Design the panel, with a raised centre, for a classical cupboard door of chestnut-brown wood.

The door frame is 20 mm thick and leaves an opening of 331 x 632 mm, the longer way upright. Round it runs a groove 6.2 mm wide and 12.2 deep, whose front side is 9 mm behind the door's face. A moulding is glued to the frame; it covers the panel for 21 mm from the frame's edge, with its back in the plane of the groove's front side. The panel may not stand in front of the door's face.

Humidity in the room goes from 30 to 60 %, which shifts the wood's moisture by about 4.5 points. The panel must neither burst the frame nor open a gap. 800 a year.

Plywood would show its layers in a bevel, so this is solid cherry, and has to float. With the grain upright it moves 0.25 % a point: 350 · 0.0025 · 4.5 = 3.9 mm. The panel is 350 mm wide, which leaves 2.7 mm at each side of the groove, 5.4 in all. Shrunk by 3.9 mm and pushed fully to one side, it still has 2.9 mm in the groove. Along the grain it hardly moves: 655 mm leaves 0.7 at each end.

The edge is a 6 mm tongue, 0.2 thinner than the groove so that it slides. The centre field, 221 x 522 mm, rises 9 mm to the door's face, which makes the panel 15 mm thick. The bevel starts 2.5 mm inside the moulding, so a centred panel moves only its flat beneath it.

It is edge-glued, sawn to size and routed: the tongue, then the bevel in rings with a ball-ended cutter. It is finished before framing, so shrinkage shows no bare wood.

The model, in CadQuery:

```python
"""Raised panel. Solid wood: it floats unglued in the frame's groove."""

import cadquery as cq

HALF = 832
BOARD = 18  # thickness of the cupboard's plywood boards
BAY = 335  # half the open bay
POST = 71
UNDER, HEAD = 459, 1186  # underside of the cupboards, top of the door openings
TONGUE = 6
JAMB = BAY + BOARD
OPENING = HALF - POST
SILL = UNDER + BOARD
GAP = 2.5
DOOR_FRAME = 36
GROOVE, PANEL_Y = 12, 9
PANEL_PLAY, SWELL = 0.5, 2.5  # the panel's room at each end, and at each side, across its grain, less the 0.2 that the groove is deeper than GROOVE
FIELD_IN, MOULDING = 55, 21  # from the frame to the raised field, and the moulding's width
BEVEL = FIELD_IN - MOULDING - SWELL  # it ends on a flat, which slides under the moulding
DOOR_H = HEAD - SILL - 2 * GAP
LIGHT_W, LIGHT_H = OPENING - JAMB - 2 * GAP - 2 * DOOR_FRAME, DOOR_H - 2 * DOOR_FRAME  # inside the door's frame

field = (
    cq.Workplane("XZ", origin=(0, PANEL_Y, 0))
    .rect(LIGHT_W - 2 * (FIELD_IN - BEVEL), LIGHT_H - 2 * (FIELD_IN - BEVEL))
    .workplane(offset=PANEL_Y)
    .rect(LIGHT_W - 2 * FIELD_IN, LIGHT_H - 2 * FIELD_IN)
    .loft(ruled=True)
)

panel = (
    cq.Workplane("XZ", origin=(0, PANEL_Y + TONGUE, 0))
    .rect(LIGHT_W + 2 * (GROOVE - SWELL), LIGHT_H + 2 * (GROOVE - PANEL_PLAY))
    .extrude(TONGUE)
    .union(field)
)

result = panel
```
